The top of a caged UV-C lamp needs a part that ties four upright guard rods together and steadies the glass. The rods are 4 mm thick, stand on a 73 mm circle and end 1 mm above the tube's top. The tube has two limbs, 38.5 mm across both, and varies a little in length; a soft pad 41 mm across and 4 mm thick lies on it and should be squeezed to 2.8 mm. No more than 20 mm of the tube may be covered. The part sees UV-C light, disinfectant and a sideways knock of 20 N, and must come off to change the tube. Twenty are made each year.

To change a tube, the cap must slide off the rods, so it grips them with screws instead of glue. Two opposite rods are held by M2.5 set screws; the other two only locate.

Each 4.1 mm rod hole is 14 mm deep and the rod enters 12 mm. The spare 2 mm lets the fitter press the cap down onto the pad and then lock it, whatever the tube's exact length.

A 42 mm bore takes pad and tube end. A skirt round it reaches 5 mm below the rim and limits the limbs' sway, and the whole cap covers 16 mm of glass.

I turn it from black PA6 bar, underside first. The rim is 88 mm across, which leaves over 5 mm outside the rods for the set screws' threads. Above it the outside steps in three times to a 44 mm top.

The model, in CadQuery:

```python
"""Lamp cap."""

import math
import cadquery as cq

ROD_D = 4
ROD_PCD = 73
ROD_Z = 27
ROD_L = 375
CAP_Z, CAP_HUB_D, CAP_HUB_H, CAP_BORE, CAP_SCREW_D, CAP_SCREW_Z = 390, 48, 5, 42, 2.5, 3
CAP_STEPS = ((44, 6, 1.5), (40.5, 16, 2), (32.5, 24, 4), (22, 30, 4))  # radius, height, edge radius
TUBE_Z = 15
TUBE_L = 386
CUSHION_T = 4


def polar(diameter, angles):
    return [(diameter / 2 * math.cos(math.radians(a)), diameter / 2 * math.sin(math.radians(a))) for a in angles]


ROD_ANGLES = (45, 135, 225, 315)
RODS = polar(ROD_PCD, ROD_ANGLES)
CAP_POCKET = TUBE_Z + TUBE_L + 0.7 * CUSHION_T - CAP_Z
CAP_HOLE = ROD_Z + ROD_L - CAP_Z + 2

hub_plane = cq.Workplane("XY", origin=(0, 0, -CAP_HUB_H))
cap, low = hub_plane.circle(CAP_HUB_D / 2).extrude(CAP_HUB_H), 0
for r, high, edge in CAP_STEPS:
    step = cq.Workplane("XY", origin=(0, 0, low)).circle(r).extrude(high - low).faces(">Z").edges().fillet(edge)
    cap = cap.union(step)
    low = high

cap = cap.cut(hub_plane.circle(CAP_BORE / 2).extrude(CAP_HUB_H + CAP_POCKET))
cap = cap.cut(cq.Workplane("XY").pushPoints(RODS).circle((ROD_D + 0.1) / 2).extrude(CAP_HOLE))
for x, y in RODS[::2]:  # set screws
    plane = cq.Plane(origin=(x, y, CAP_SCREW_Z), xDir=(0, 0, 1), normal=(x, y, 0))
    cap = cap.cut(cq.Workplane(plane).circle(CAP_SCREW_D / 2).extrude(10))

result = cap
```
